A servo needs 20,000 of these wheels a year for the third of its four gear stages. The wheel is driven at 3.4:1 by a hardened 10-tooth pinion at 9 mm centres (module 0.4, 20°, profile shift +0.4), and takes 0.94 N·m at stall. It hands this torque to a coaxial steel pinion whose end it holds: 10 teeth of module 0.5, shift +0.4, shortened to Ø5.7 over 2.4 mm. An output shaft of Ø6.6 stands 10.75 mm from the wheel's axis, so nothing may reach beyond a radius of 7.45 mm. Between the gear below and the cover above there is 2.9 mm of height. All of it runs in grease.

34 teeth of module 0.4 follow from the ratio. With a profile shift of +0.14 the tips reach Ø14.51, which passes the output shaft with 0.19 mm to spare.

The tangential force is 0.94 N·m / 6.8 mm = 138 N. On a face of 2.2 mm I estimate 510 MPa at the root. 7075 aluminium yields at about 500, so the lighter wheel is ruled out. 42CrMo4 hardened to 50 HRC yields at about 1,400.

The shape is a plain disc, since 2.9 mm of height leaves no room for a hub. The pinion's shortened teeth fit a broached hole of the same tooth form, with 0.015 mm of interference. That is enough to keep steel on steel in place, because the teeth carry the torque. Between this hole and the tooth roots 3.5 mm of solid rim remains.

The disc is turned, broached, hobbed and then hardened.

The model, in CadQuery:

```python
"""Wheel C."""

import math
import cadquery as cq

THIRD = dict(module=0.4, pinion=10, wheel=34, shifts=(0.4, 0.14), backlash=0.012, coat=0)  # B to C
FOURTH = dict(module=0.5, pinion=10, wheel=32, shifts=(0.4, 0.14), backlash=0.015, coat=0)  # C to output


def pinion(mesh):
    return dict(module=mesh["module"], teeth=mesh["pinion"], shift=mesh["shifts"][0], backlash=mesh["backlash"], pressure_angle=20)


def wheel(mesh):
    return dict(module=mesh["module"], teeth=mesh["wheel"], shift=mesh["shifts"][1], backlash=mesh["backlash"] + mesh["coat"], pressure_angle=20)


def tip_d(gear):
    return gear["module"] * (gear["teeth"] + 2 + 2 * gear["shift"])


def root_d(gear):
    return gear["module"] * (gear["teeth"] - 2.5 + 2 * gear["shift"])


STEEL_GRIP = 0.015
WHEEL_C_T, SEAT_C_D, PILOT_C_D = 2.2, 5.7, 4.7
ROOT_ROUND = 0.4


def polar(r, angle):
    return r * math.cos(angle), r * math.sin(angle)


def half_tooth(gear, r):
    """Half the angle that an involute tooth fills at radius r."""
    pressure, pitch_r = math.radians(gear["pressure_angle"]), gear["module"] * gear["teeth"] / 2
    thick = gear["module"] * (math.pi / 2 + 2 * gear["shift"] * math.tan(pressure)) - gear["backlash"]
    roll = math.acos(min(pitch_r * math.cos(pressure) / r, 1))
    return thick / (2 * pitch_r) + math.tan(pressure) - pressure - math.tan(roll) + roll


def tooth_gaps(gear, face):
    """All gaps of a spur gear that has a tooth on +x."""
    root, tip, half = root_d(gear) / 2, tip_d(gear) / 2 + 0.02, math.pi / gear["teeth"]
    start = root + ROOT_ROUND * gear["module"]
    radii = [start + (tip - start) * k / 6 for k in range(7)]
    flanks = [[polar(r, side * (half - half_tooth(gear, r))) for r in radii] for side in (-1, 1)]
    gap = (
        cq.Workplane("XY")
        .moveTo(*flanks[0][0])
        .spline(flanks[0][1:], includeCurrent=True)
        .threePointArc((tip, 0), flanks[1][-1])
        .spline(flanks[1][-2::-1], includeCurrent=True)
        .threePointArc((root, 0), flanks[0][0])
        .close()
        .extrude(face)
    )
    angles = [math.degrees(half * (2 * k + 1)) for k in range(gear["teeth"])]
    return cq.Compound.makeCompound([gap.rotate((0, 0, 0), (0, 0, 1), a).val() for a in angles])


def toothed_hole(gear, pilot_d, seat_d, grip):
    """Corners of the broached hole that grips a pinion's shortened teeth."""
    radii = [pilot_d / 2, (pilot_d + seat_d) / 4, (seat_d - grip) / 2]
    flank = [(r, half_tooth(gear, r) - grip / 2 / r) for r in radii]
    tooth = [(r, -a) for r, a in flank] + flank[::-1] + [(pilot_d / 2, math.pi / gear["teeth"])]
    return [polar(r, a + k * math.tau / gear["teeth"]) for k in range(gear["teeth"]) for r, a in tooth]


HOLE_C = toothed_hole(pinion(FOURTH), PILOT_C_D, SEAT_C_D, STEEL_GRIP)
gear = wheel(THIRD)
face = WHEEL_C_T

result = (
    cq.Workplane("XY")
    .circle(tip_d(gear) / 2)
    .extrude(face)
    .cut(tooth_gaps(gear, face))
    .cut(cq.Workplane("XY").polyline(HOLE_C).close().extrude(face))
)
```
